- Job: the fixed backbone of a small outer-rotor joint motor. It holds bearings, stator and driver board. 2,000 a year.
- Datum: axis, and z = 0 at the face toward the rotor; +z is rearward.
- Bearings, two, 15 × 24 × 5: front faces at z = −15.5 and −3.5. Both outer rings are pushed toward each other.
- Stator: bore 27 with a flat 13.1 from the axis on the −x side, z = −17.5 to −2.45. Winding ends, with their wires and sensor, reach z = −0.17.
- Rotor: hub ends at z = −16; a 49 rim turns at z = −0.3.
- Board: 43.2 across, underside at z = 5.9. It is cut back round the cover's screw lugs at ±x, and to y = −16.8 on both sides of the plug opening. M2 screws at radius 19, at 90°, 205° and 335°; 2 mm dowels at 105° and 320°.
- Cover: seats at z = 7.5, with a 45.92 spigot and M2 screws at x = ±21.5 entering 3.4.
- Five leads, three from the winding and two from its sensor, pass rearward at 60°, radius 16.7 to 20.2. A glued-in sleeve, 0.4 thick, keeps them off the metal.
- Cable plugs need an opening 16 wide toward −y, above z = 2.
- Load: 153 N sideways at z = −22.5; torque 0.82 N m. Indoors.

Bearings and stator must share one axis, so ring, floor and bearing tube are one piece of aluminium 6061-T6. It is turned from bar, with both 24 mm seats and the stator seat cut in one chucking.

A 22.4 mm bore between the seats leaves a shoulder for both outer rings. The tube is 26.96 mm outside, which leaves 0.04 mm on the diameter, or 0.02 mm a side, for adhesive under the stator and a wall of about 1.5 mm. A flat on it, where the wall is 1.1 mm, clocks the stator, and a step at z = −2.45 stops it.

The room behind is milled to a 1.5 mm floor. Lugs rise from it to z = 5.9 for the board and to 7.5 for the cover. The cover holes have 4.2 mm of full thread for the 3.4 mm that the screws enter, and stop short of the winding side. The dowel holes are reamed 4.8 mm deep, then drilled 1.8 mm so that the dowels stop.

A 6.4 × 3.2 mm radial slot passes the leads. The wall is opened 16 mm wide toward −y for the plug. Anodising finishes it.

CAD program (CadQuery, mm):

```python
"""Base. Ring, floor and bearing tube in one; z = 0 faces the rotor sleeve."""

from math import atan2, cos, degrees, hypot, radians, sin
import cadquery as cq

OUTER_D = 49.0
CAP_RIM = 2.5
SLEEVE_L = 19.7
RUNNING_GAP = 0.3
BASE_RING = 7.5
COVER_T = 3.0
EDGE_BREAK = 0.1
LEAD_IN = 0.3
NOTCH_W = 16.0
NOTCH_DEPTH = 8.5
HORN_Y = -22.6  # from here the notch flares, which blunts its edges at the rim
COVER_SCREW_SPAN = 43.0
SCREW_D = 2.0
SCREW_PITCH = 0.4
TAP_LEAD = 2.5  # pitches that a tap goes past the full thread
SHEET_T, SHEETS = 0.35, 43
STACK_BORE = 27.0
STACK_Z = 5.0
STACK_FLAT = 13.1  # from the axis
GLUE_PLAY = 0.04
POCKET_R = 2.2  # corners of all milled pockets
BEARING_D = 24.0
BEARING_W = 5.0
BEARING_PRESS = 0.01  # on the diameter; makes the seats M6
BEARING_Z, BEARING_SPAN = 7.0, 12.0
SHOULDER_D = 22.4  # bears on the outer rings
BASE_BORE, BASE_FLOOR = 46.0, 1.5
STACK_STOP_D = 28.6
RELIEF_W, RELIEF_DEPTH = 1.0, 0.2
COVER_LUG_W, BOARD_LUG_W = 5.2, 4.8
JAMB_Y = -17.4
COVER_THREAD_L, COVER_HOLE_L = 4.2, 6.0  # full thread; the screws enter 3.4
DOWEL_D, DOWEL_L, DOWEL_DRILL_D = 2.0, 6.0, 1.8
LEAD_SLOT_R, LEAD_SLOT_ANGLE, LEAD_SLOT_L, LEAD_SLOT_W = 18.5, 60, 6.4, 3.2
BOARD_T = 1.2
BOARD_DROP = 0.4  # its top lies so far below the cover's seat
BOARD_SCREW_R, BOARD_SCREW_ANGLES = 19.0, (90, 205, 335)
DOWEL_ANGLES = (105, 320)  # on the screws' circle; the first centres the board, the second clocks it in a slot
OUTER_R = OUTER_D / 2
BASE_Z = CAP_RIM + SLEEVE_L + RUNNING_GAP
COVER_Z = BASE_Z + BASE_RING
STACK_L = SHEETS * SHEET_T
TUBE_TIP = BEARING_Z - BASE_Z
STACK_STOP = STACK_Z + STACK_L - BASE_Z
NOTCH_FLOOR = BASE_RING + COVER_T - NOTCH_DEPTH
BOARD_TOP = COVER_Z - BOARD_DROP
BOARD_Z = BOARD_TOP - BOARD_T
BOARD_SEAT = BOARD_Z - BASE_Z
DOWEL_Z = BOARD_TOP - DOWEL_L
COVER_TAP_L = COVER_THREAD_L + TAP_LEAD * SCREW_PITCH


def polar(radius, angle):
    return radius * cos(radians(angle)), radius * sin(radians(angle))


COVER_SCREWS = [(side * COVER_SCREW_SPAN / 2, 0) for side in (1, -1)]
BOARD_SCREWS = [polar(BOARD_SCREW_R, angle) for angle in BOARD_SCREW_ANGLES]
DOWELS = [polar(BOARD_SCREW_R, angle) for angle in DOWEL_ANGLES]
SEAT_R = (BEARING_D - BEARING_PRESS) / 2
TUBE_R = (STACK_BORE - GLUE_PLAY) / 2
BASE_SECTION = [
    (SEAT_R, TUBE_TIP, LEAD_IN),
    (TUBE_R, TUBE_TIP, LEAD_IN),
    (TUBE_R, STACK_STOP - RELIEF_W),
    (TUBE_R - RELIEF_DEPTH, STACK_STOP - RELIEF_W),
    (TUBE_R - RELIEF_DEPTH, STACK_STOP),
    (STACK_STOP_D / 2, STACK_STOP),
    (STACK_STOP_D / 2, 0),
    (OUTER_R, 0, EDGE_BREAK),
    (OUTER_R, BASE_RING, EDGE_BREAK),
    (SEAT_R + LEAD_IN, BASE_RING),
    (SEAT_R + LEAD_IN, BASE_FLOOR),
    (SEAT_R, BASE_FLOOR - LEAD_IN),
    (SEAT_R, TUBE_TIP + BEARING_SPAN),
    (SHOULDER_D / 2, TUBE_TIP + BEARING_SPAN),
    (SHOULDER_D / 2, TUBE_TIP + BEARING_W),
    (SEAT_R, TUBE_TIP + BEARING_W),
]


def chamfered(section):
    """The points of a half section, with two in the place of each chamfered corner."""
    points = []
    for k, (r, z, *size) in enumerate(section):
        if not size:
            points.append((r, z))
            continue
        for neighbour in (section[k - 1], section[(k + 1) % len(section)]):
            way = cq.Vector(neighbour[0] - r, neighbour[1] - z, 0).normalized() * size[0]
            points.append((r + way.x, z + way.y))
    return points


def lug(place, width):
    """A round-nosed lug that reaches from outside the rim in to the given place."""
    x, y = place
    radius, reach = hypot(x, y), OUTER_D / 1.5
    middle = (radius + reach) / 2 / radius
    return (
        cq.Workplane("XY")
        .center(x * middle, y * middle)
        .slot2D(reach - radius + width, width, degrees(atan2(y, x)))
        .extrude(BASE_RING)
    )


def room(diameter, floor, lugs):
    """A round room with a flat side toward the notch, less the lugs; drawn in and out again, it has the cutter's corners."""
    rough = (
        cq.Workplane("XY")
        .circle(diameter / 2)
        .extrude(BASE_RING)
        .cut(cq.Workplane("XY").center(0, JAMB_Y - OUTER_D / 2).rect(OUTER_D, OUTER_D).extrude(BASE_RING))
    )
    for solid in lugs:
        rough = rough.cut(solid)
    return (
        rough.faces("<Z")
        .wires()
        .toPending()
        .offset2D(-POCKET_R)
        .offset2D(POCKET_R)
        .extrude(BASE_RING, combine=False)
        .translate((0, 0, floor))
    )


cover_lugs = [lug(place, COVER_LUG_W) for place in COVER_SCREWS]
board_lugs = [lug(place, BOARD_LUG_W) for place in BOARD_SCREWS + DOWELS]

# opens the room toward the rim for a socket
lane = (
    cq.Workplane("XY")
    .workplane(offset=NOTCH_FLOOR)
    .center(0, JAMB_Y + POCKET_R - NOTCH_W / 2)
    .rect(NOTCH_W, NOTCH_W)
    .extrude(BASE_RING)
)
flare = (
    cq.Workplane("XY")
    .workplane(offset=NOTCH_FLOOR)
    .polyline(
        [
            (-NOTCH_W / 2 - COVER_T, HORN_Y - COVER_T),
            (NOTCH_W / 2 + COVER_T, HORN_Y - COVER_T),
            (NOTCH_W / 2, HORN_Y),
            (-NOTCH_W / 2, HORN_Y),
        ]
    )
    .close()
    .extrude(BASE_RING)
)
lead_slot = (
    cq.Workplane("XY")
    .center(*polar(LEAD_SLOT_R, LEAD_SLOT_ANGLE))
    .slot2D(LEAD_SLOT_L, LEAD_SLOT_W, LEAD_SLOT_ANGLE)
    .extrude(BASE_FLOOR)
)
# the flat that clocks the stack
stack_flat = (
    cq.Workplane("XY")
    .workplane(offset=STACK_STOP)
    .center(GLUE_PLAY / 2 - STACK_FLAT - STACK_BORE / 2, 0)
    .rect(STACK_BORE, STACK_BORE)
    .extrude(TUBE_TIP)
)

base = (
    cq.Workplane("XZ")
    .polyline(chamfered(BASE_SECTION))
    .close()
    .revolve(360, (0, 0, 0), (0, 1, 0))
    .cut(room(BASE_BORE, BOARD_SEAT, cover_lugs))
    .cut(room(BASE_BORE, BASE_FLOOR, cover_lugs + board_lugs))
    .cut(lane)
    .cut(flare)
    .cut(lead_slot)
    .cut(stack_flat)
)
base = (
    base.copyWorkplane(cq.Workplane("XY", origin=(0, 0, BASE_RING)))
    .pushPoints(COVER_SCREWS)
    .hole(SCREW_D, COVER_TAP_L)
    .pushPoints(COVER_SCREWS)
    .hole(SCREW_D - SCREW_PITCH, COVER_HOLE_L)
)
base = (
    base.copyWorkplane(cq.Workplane("XY", origin=(0, 0, BOARD_SEAT)))
    .pushPoints(BOARD_SCREWS)
    .hole(SCREW_D, BOARD_SEAT)
    .pushPoints(DOWELS)  # reamed as deep as the dowels go
    .cskHole(DOWEL_D, DOWEL_D + 2 * LEAD_IN, 90, BOARD_Z - DOWEL_Z)
    .pushPoints(DOWELS)
    .hole(DOWEL_DRILL_D, BOARD_SEAT)
)

result = base
```
